In a robot vacuum this housing takes filtered air from the dust bin, leads it under a radial fan, and blows it out to the rear.

Datum: the fan's axis, on the chassis floor; y to the rear.

- Impeller: 50 in diameter, heights 16.1 to 25.5, blades facing down, 15,000 rpm, about 1,000 Pa. Seen from above, it drives the air anticlockwise.
- A cover with the motor closes the housing at height 26.5.
- Bin: its outlet, 44 x 6.8, lies at heights 5.5 to 12.3. Its foam ring presses on a face at y -33.9.
- Below, a foam gasket on the floor is to be squeezed from 3 to 2.
- Three posts at (±39, -15) and (-31, 17) carry rubber grommets for 5.5 holes in a 2 mm plate, underside at 13.5.
- Room: x ±46. Behind is the chassis' round wall, at y 30 in the middle, 24 at x ±40 and 22 at x ±46.
- The bin stands in a well. The well's rear wall is open for this housing across x ±29, up to height 16.1; above that, its back is at y -31.2.
- 50,000 a year.

One ABS moulding holds both air rooms, one above the other, with a 2 mm plate between them at heights 13.5 to 15.5. The grommets set that level. Three ears of the same plate carry them, so the fan's hum does not pass straight into the chassis.

**Below the plate** is a box open at the bottom, with walls 1.6 thick. Its foot stands at height 2 and squeezes the gasket. The bin's port is in its front face, and a 22 mm hole in the plate leads up to the impeller's eye.

**Above the plate** is the spiral, 11 high with walls 1.7 thick. It starts about 1 mm from the impeller at the tongue and grows to 4 over the next 220°. Then it opens quickly to 13 beside the impeller, and to an outlet 22 wide facing the rear. A spiral that widened evenly to that size would reach about 36 ahead of the axis, into the wall of the bin's well at 31.2. This one reaches 30.7.

Wall roots are rounded by about 0.8. The mould opens up and down, and one slide forms the front port.

The model, in CadQuery:

```python
"""Fan scroll. The origin is on the fan's axis, 22.5 below the chassis floor; FAN_Y and BIN_Y count from the robot's centre."""

import math
import cadquery as cq

DRAFT = 1
RIB_DRAFT = 0.6
BIN_Y = (-6.9, 72.7)
BIN_GAP = 2
OUTLET = (22, 28, 34.8)
FAN_Y = 109
SCROLL_R = 26
SCROLL_STEP = 1.2
THROAT_X, TONGUE_EDGE, SCROLL_END = 38, 16, 22  # the scroll opens to 13 beside the impeller, and to 22 at its outlet
THROAT_Y = THROAT_X - SCROLL_R - 3 * SCROLL_STEP
WALL = 1.7
PLENUM_Z = 24.5
SCROLL_Z = (36, 38, 49)
FAN_EARS = [(-39, -15), (39, -15), (-31, 17)]


def around(centre, radius, angle):
    """A place on a circle, at that angle from +x."""
    a = math.radians(angle)
    return centre[0] + radius * math.cos(a), centre[1] + radius * math.sin(a)


def rise(profile, grow, z0, z1, draft=0):
    """Extrudes the profile from z0 to z1; it shrinks on the way by the draft, or grows if that is negative."""
    if not draft:
        return profile(grow, z0).extrude(z1 - z0)
    shrink = abs(z1 - z0) * math.tan(math.radians(draft))
    wires = [profile(grow, z0).val(), profile(grow - shrink, z1).val()]
    return cq.Workplane(obj=cq.Solid.makeLoft(wires, True))


def holes(body, places, d, mouth, end, lead=0.3):
    """Cored holes with a lead-in at the mouth."""
    inward = math.copysign(lead, end - mouth)
    core = (
        cq.Workplane("XZ")
        .polyline([(0, mouth), (d / 2 + lead, mouth), (d / 2, mouth + inward), (d / 2, end), (0, end)])
        .close()
        .revolve(360, (0, 0, 0), (0, 1, 0))
    )
    for x, y in places:
        body = body.cut(core.translate((x, y, 0)))
    return body


def port(size, grow=0, r=2):
    half, sill, head = size
    return cq.Sketch().rect(2 * (half + grow), head - sill + 2 * grow).vertices().fillet(r + grow)


def spiral(grow, z):
    """A spiral of four arcs, the last of which opens out to the throat; it starts inside the outlet."""
    s, r = SCROLL_STEP / 2, SCROLL_R + grow
    start = 22
    arcs = [
        ((-s, s), r, start, 90),
        ((-s, -s), r + 2 * s, 90, 180),
        ((s, -s), r + 4 * s, 180, 270),
        ((s, THROAT_Y), THROAT_X + grow - s, 270, 360),
    ]
    wire = cq.Workplane("XY", origin=(0, 0, z)).moveTo(*around((-s, s), r, start))
    for centre, radius, a0, a1 in arcs:
        wire = wire.threePointArc(around(centre, radius, (a0 + a1) / 2), around(centre, radius, a1))
    return wire.lineTo(-s + (THROAT_Y - s) / math.tan(math.radians(start)), THROAT_Y).close()


def scroll(grow, z0, z1, draft=0, end=SCROLL_END - WALL):
    """The spiral and the outlet."""

    def outlet(g, z):
        x0, x1, y1 = TONGUE_EDGE - g, THROAT_X + g, end + g
        middle = ((x0 + x1) / 2, (THROAT_Y + y1) / 2, z)
        return cq.Workplane("XY", origin=middle).rect(x1 - x0, y1 - THROAT_Y)

    return rise(spiral, grow, z0, z1, draft).union(rise(outlet, grow, z0, z1, draft))


def plenum(grow, z):
    x = 26.5 + grow
    front, back = BIN_Y[1] + BIN_GAP + 0.45 - FAN_Y - grow, 18 + grow
    r0, r1 = 2.6 + grow, 16 + grow
    return (
        cq.Workplane("XY", origin=(0, 0, z))
        .moveTo(-x + r0, front)
        .lineTo(x - r0, front)
        .tangentArcPoint((r0, r0))
        .lineTo(x, back - r1)
        .tangentArcPoint((-r1, r1))
        .lineTo(-x + r1, back)
        .tangentArcPoint((-r1, -r1))
        .lineTo(-x, front + r0)
        .tangentArcPoint((r0, -r0))
        .close()
    )


def ears(z0, z1):
    plane = cq.Workplane("XY", origin=(0, 0, z0))
    body = plane.pushPoints(FAN_EARS).circle(5.5).extrude(z1 - z0)
    for x, y in FAN_EARS:
        arm = (
            cq.Workplane("XY", origin=(0, 0, z0))
            .polyline([(x, y - 4.5), (x, y + 4.5), (x / 2, y / 2 + 6), (x / 2, y / 2 - 6)])
            .close()
            .extrude(z1 - z0)
        )
        body = body.union(arm)
    return body


def rooted(block, root, under, floor):
    """A block that rises from a floor; its root is rounded wherever the floor reaches beyond it."""
    return (
        cq.Workplane("XY", origin=(0, 0, root))
        .circle(60)
        .extrude(under - root)
        .union(block)
        .edges()
        .filter(lambda e: abs(e.Center().z - root) < 0.01)
        .fillet(0.8)
        .intersect(floor)
        .union(block)
    )


z0, z1, z2 = SCROLL_Z
under = z0 + 1

body = scroll(WALL, z0, z1).union(rise(plenum, 0, z0, z1)).union(ears(z0, z1))

floor = rise(plenum, 0, under, z2).union(ears(under, z2))
body = body.union(rooted(scroll(WALL, z1, z2, RIB_DRAFT), z1, under, floor))

room = scroll(0, z1, z2, -RIB_DRAFT, SCROLL_END + 3).faces("<Z").edges().fillet(0.85)
body = body.cut(room)

floor = scroll(WALL, PLENUM_Z, under).union(ears(PLENUM_Z, under))
body = body.union(rooted(rise(plenum, 0, z0, PLENUM_Z, RIB_DRAFT), z0, under, floor))

cavity = rise(plenum, -1.6, z0, PLENUM_Z, -RIB_DRAFT).faces(">Z").edges().fillet(0.8)
body = body.cut(cavity)

body = holes(body, [(0, 0)], 22, z0, z1, 0.8)
body = holes(body, FAN_EARS, 5.5, z1, z0)

port_y, reach = FAN_Y - BIN_Y[1] - 5, 7
fan_port = (
    cq.Workplane("XZ", origin=(0, -port_y, (OUTLET[1] + OUTLET[2]) / 2))
    .placeSketch(
        port(OUTLET),
        port(OUTLET, reach * math.tan(math.radians(DRAFT))).moved(cq.Location((0, 0, reach))),
    )
    .loft(ruled=True)
)

result = body.cut(fan_port)
```
